Please design the channel under a laser cutter's hopper. It houses a scrap drawer and leads smoke sideways into a duct. Each machine has two, so 400 a year.

Lengths count from its mouth at the machine's side, heights from the top of the sill under that mouth.

- **Sill:** from 0 to 80 mm.
- **Duct:** its flat side stands at 1,252 mm, with a window 220 x 130 mm centred 80 mm up.
- **Hopper outlet:** 980 x 280 mm, from 270 to 1,250 mm. Its long edges come down to 161 mm. A separate lid covers the first 270 mm.
- **Side panel:** its opening is 284 x 160 mm.
- **Drawer:** 1,240 x 268 x 60 mm, its underside at 10 mm. It slides on steel angles 20 x 20 x 3 mm along both walls. Grit needs 8 mm under it.

A drawer half full of acrylic weighs about 20 kg. Smoke and soot pass all day.

A drawer has to slide in from one end while smoke leaves at the other, so the box is a plain U, open at both ends. It is laser cut from 2 mm DC01, folded twice, welded into the frame and painted with it. One sheet forms floor and walls, so there is no seam under the falling grit.

It is 1,252 mm long and reaches from the side panel to the duct. Inside it is 280 mm wide, like the outlet, whose long edges rest on the 161 mm walls. The drawer has 6 mm on each side. The angles' upright legs take 3 mm of that and leave 3 mm of play. The 2 mm floor leaves the 8 mm for grit.

Between sill and duct the box spans 1,172 mm. With 200 N in the middle, its upright walls make the stress small: 200 × 1,172/4/28,000 = 2 N/mm².

The part in OpenSCAD (millimetres):

```openscad
// Scrap box.

$fn = 96;
eps = 0.01;

SHEET = 2;
BEND_R = 2;
BED_X = 680;
TUBE = 80;
LEG_OUT = BED_X + TUBE;
MOUTH_X = 490;  // half sizes of a hopper's outlet
MOUTH_Y = 140;
DUCT = 160;

half = MOUTH_Y + SHEET;

// A rectangle standing on y = 0, with its two lower corners rounded.
module trough(half_width, height, r) {
    hull() {
        for (side = [-1, 1])
            translate([side * (half_width - r), r])
                circle(r);
        translate([-half_width, r])
            square([2 * half_width, height - r]);
    }
}

// Sheet bent up along both sides, open at the top and the ends.
rotate([90, 0, 90])
    linear_extrude(LEG_OUT + MOUTH_X + SHEET)
        difference() {
            trough(half, DUCT + 1, BEND_R + SHEET);
            translate([0, SHEET])
                trough(half - SHEET, DUCT + 1 - SHEET + eps, BEND_R);
        }
```
